This covers two drive motors between a mower's frame rails, ahead of its electrics box. Mm: x forward from the box's front wall, y from the centre plane, z above the rails.

- Motors: axis x 64, z 23, radius 52, y 81 to 232 each side; each gives off about 140 W.
- Fixings, all M6: box brackets at x 17, y ±90, top z 161; rail nuts at x 262, y ±292, top z 1.5.
- Lid hinges: 58 wide at y ±182, reaching x 11.
- The engine's starter grip moves ahead of x 200, within y ±150, up to z 180.
- Leads run forward at y ±270, z 21, through slit rubber grommets made for a 20 mm hole in 2 mm sheet, and stay plugged in when the cover comes off.
- It carries a throttle lever with two M5 threads, 36 apart upright, at y 243, z 78.
- The tracks start at y ±320.
- Gearboxes stand outboard of the motors, x 2 to 126, up to z 73; their screw heads reach y ±299.3.
- The lift's arms swing at y ±250 to 256; at x 243 they come up to z 0.
- Rain, knocks, 400 a year.

At 400 a year a moulded or pressed cover wouldn't repay its tool, so this is one 2 mm DC01 blank, laser cut, folded and powder coated.

The top lies on the box brackets. Sides fold down at y ±302, inside the tracks, and stop 1 mm above the rails. As drawn they are only 0.7 mm from the gearboxes' screw heads, which is too little: the heads sit 131 mm below the top, where 1° in the bend moves a side 2.3 mm, so it can touch and rattle. The sides must go out to y ±305, and the wings' outer edges with them; that leaves 3.7 mm to the heads and 15 mm to the tracks. At the front two wings fold down from the top, and end in feet that turn forward onto the rail nuts. Beside the feet their lower edges stay at z 7.5, above the lift's arms. Four screws hold it.

Heat leaves through 26 upright slots a side, 7 × 56 mm, about 200 cm² in all; the top has none, because of rain. Between the wings the top is cut back to x 196, which clears the starter grip. Two cut-outs at the rear edge, 64 mm wide, clear the hinges.

Each side's leads pass a 20 mm hole that is open below, so the cover lifts off over them. The left wing has two 5.5 mm holes for the throttle lever.

The part in CadQuery (millimetres):

```python
"""Motor cover. x = 0 lies 292 ahead of the box's front wall, and z = 0 lies 347 below the rails' top."""

import math

import cadquery as cq

SIDES = RIGHT, LEFT = -1, 1
THIN = 2
CLEAR = {3: 3.4, 4: 4.5, 5: 5.5, 6: 6.6, 8: 9, 10: 11, 12: 13, 20: 21}  # clearance holes, by thread
EDGE_BREAK = 0.3  # on the cut edges of sheet that a hand meets; the flat blanks are brushed to it
RAIL_Z = 347
BOX_TOP = 510
HINGE_X = -287
HINGE_Y = 182
HINGE_W = 58
COVER_FRONT, COVER_REAR, COVER_Y, COVER_SIDE_REAR, COVER_NOTCH_X, COVER_NOTCH_Y = -48, -288, 302, -252, -96, 166
LOUVRES, LOUVRE_PITCH, LOUVRE_W, LOUVRE_X, LOUVRE_L, LOUVRE_ZS = 14, 13.3, 7, -65, 56, (470, 392)
COVER_TAB_X, COVER_TAB_Y, COVER_FOOT, FOOT_W = -275, 90, (-30, 292), 15.2
RIVET_HEAD_T = 1.5
FOOT_Z = RAIL_Z + RIVET_HEAD_T
THROTTLE_Y = 243
THROTTLE_Z = 425
THROTTLE_PITCH = 36
WING_HOLE = 20
WING_HOLE_Y = 270
WING_HOLE_Z = 368
WING_THROAT = 13
UP, DOWN, AHEAD, BACK = (0, 0, 1), (0, 0, -1), (1, 0, 0), (-1, 0, 0)


def outline(*corners):
    """A sketch through corners (x, y), or (x, y, radius) where a corner is rounded."""
    points = [c[:2] for c in corners]
    sketch = cq.Sketch().polygon(points + points[:1])
    for x, y, radius in [c for c in corners if len(c) == 3]:
        sketch = sketch.vertices(cq.selectors.NearestToPointSelector((x, y, 0))).fillet(radius).reset()
    return sketch


def fold(t, start, end, first, second):
    """A square bend whose outer edge, if sharp, would run from start to end; its two panels leave along first and second."""
    normal = cq.Vector(*first).cross(cq.Vector(*second))
    length = (cq.Vector(*end) - cq.Vector(*start)).dot(normal)
    outer, inner = 2 * t - 2 * t * math.sqrt(0.5), 2 * t - t * math.sqrt(0.5)
    return (
        cq.Workplane(cq.Plane(start, first, normal))
        .moveTo(2 * t, 0)
        .threePointArc((outer, outer), (0, 2 * t))
        .lineTo(t, 2 * t)
        .threePointArc((inner, inner), (2 * t, t))
        .close()
        .extrude(length)
    )


def break_edges(part):
    """Chamfers the outline and the windows of a piece of sheet, on both faces. Round holes lie under screws and nuts, and are drawn square"""
    body = part.val()

    def touching(edge):
        return edge.ancestors(body, "Face").Faces()

    skin = sorted(body.Faces(), key=lambda face: face.Area())[-2:]
    for face in skin:  # both faces, on over the bends
        for edge in face.outerWire().Edges():
            middle = edge.positionAt(0.5)
            skin += [other for other in touching(edge) if other not in skin and other.normalAt(middle).dot(face.normalAt(middle)) > 0.999]
    windows = [edge for face in skin for wire in face.innerWires() for edge in wire.Edges() if not edge.IsClosed()]
    wedges = []
    for edge in [edge for face in skin for edge in face.outerWire().Edges()]:  # the outline runs out in the corners beside the bends
        faces = touching(edge)
        if all(face in skin for face in faces):
            continue
        corner = edge.startPoint()
        a, b = [face.normalAt(corner).normalized() * (EDGE_BREAK / 2) for face in faces]
        wedge = cq.Wire.makePolygon([corner + a + b, corner + a - b * 3, corner - a * 3 + b], close=True)
        wedges.append(cq.Solid.sweep(wedge, [], edge, True, True))
    if windows:
        part = part.newObject(windows).chamfer(EDGE_BREAK)
    return cq.Workplane(obj=part.val().cut(*wedges).clean())


t, top = THIN, BOX_TOP - 2 * THIN
front, side, foot_x, foot_y = COVER_FRONT - 2 * t, COVER_Y - 2 * t, *COVER_FOOT
hinge_in, hinge_out, low, foot_in, foot_out = HINGE_Y - HINGE_W / 2 - 3, HINGE_Y + HINGE_W / 2 + 3, FOOT_Z + 2 * t, foot_y - FOOT_W / 2, foot_y + FOOT_W / 2

half = [
    (COVER_NOTCH_X, COVER_NOTCH_Y - 12, 14),
    (front - 8, COVER_NOTCH_Y - 12, 6),
    (front, COVER_NOTCH_Y),
    (front, side),
    (COVER_REAR, side, 8),
    (COVER_REAR, hinge_out, 2),
    (HINGE_X + 9, hinge_out, 2),
    (HINGE_X + 9, hinge_in, 2),
    (COVER_REAR, hinge_in, 2),
]
plate = (
    outline(*half, *[(x, -y, *r) for x, y, *r in half[::-1]])
    .push([(COVER_TAB_X, s * COVER_TAB_Y) for s in SIDES])
    .circle((CLEAR[6] + 1) / 2, mode="s")
    .reset()
)
cover = cq.Workplane("XY", origin=(0, 0, BOX_TOP - t)).placeSketch(plate).extrude(t)

for s in SIDES:
    cover = cover.union(fold(t, (COVER_SIDE_REAR, s * COVER_Y, BOX_TOP), (front - 1, s * COVER_Y, BOX_TOP), (0, -s, 0), DOWN))
    panel = outline(
        (COVER_SIDE_REAR, top),
        (COVER_SIDE_REAR, 432, 5),
        (COVER_SIDE_REAR + 28, 428, 6),
        (COVER_SIDE_REAR + 28, RAIL_Z + 1, 4),
        (COVER_FRONT, RAIL_Z + 1),
        (COVER_FRONT, top - 3),
        (front - 1, top - 1),
        (front - 1, top),
    )
    cover = cover.union(cq.Workplane("XZ", origin=(0, s * (COVER_Y - t / 2) + t / 2, 0)).placeSketch(panel).extrude(t))

    cover = cover.union(fold(t, (COVER_FRONT, s * COVER_NOTCH_Y, BOX_TOP), (COVER_FRONT, s * (side - 1), BOX_TOP), BACK, DOWN))
    corners = [
        (COVER_NOTCH_Y, top),
        (side - 1, top),
        (side - 1, top - 1),
        (foot_out, top - 3),
        (foot_out, low),
        (foot_in, low),
        (foot_in, low + 2),
        (COVER_NOTCH_Y, low + 2, 6),
    ]
    wing = (
        outline(*[(s * y, *rest) for y, *rest in corners])
        .push([(s * WING_HOLE_Y, WING_HOLE_Z)])  # open below, so that the cover lifts off the leads
        .circle(WING_HOLE / 2, mode="s")
        .reset()
        .push([(s * WING_HOLE_Y, WING_HOLE_Z - WING_HOLE / 2)])
        .rect(WING_THROAT, WING_HOLE, mode="s")
        .reset()
    )
    if s == LEFT:
        wing = wing.push([(THROTTLE_Y, THROTTLE_Z + u * THROTTLE_PITCH / 2) for u in SIDES]).circle(CLEAR[5] / 2, mode="s").reset()
    cover = cover.union(cq.Workplane("YZ", origin=(COVER_FRONT - t, 0, 0)).placeSketch(wing).extrude(t))

    cover = cover.union(fold(t, (COVER_FRONT - t, s * foot_in, FOOT_Z), (COVER_FRONT - t, s * foot_out, FOOT_Z), AHEAD, UP))
    foot = (
        outline((COVER_FRONT + t, s * foot_in), (foot_x + 12, s * foot_in, 5), (foot_x + 12, s * foot_out, 5), (COVER_FRONT + t, s * foot_out))
        .push([(foot_x, s * foot_y)])
        .circle(CLEAR[6] / 2, mode="s")
        .reset()
    )
    cover = cover.union(cq.Workplane("XY", origin=(0, 0, FOOT_Z)).placeSketch(foot).extrude(t))

louvres = (
    cq.Workplane("XZ", origin=(0, COVER_Y, 0))
    .pushPoints([(LOUVRE_X - k * LOUVRE_PITCH, z) for z, count in zip(LOUVRE_ZS, (LOUVRES, LOUVRES - 2)) for k in range(count)])
    .rect(LOUVRE_W, LOUVRE_L)
    .extrude(2 * COVER_Y)
    .edges("|Y")
    .fillet(1.5)
)
cover = cover.cut(louvres)

result = break_edges(cover)
```
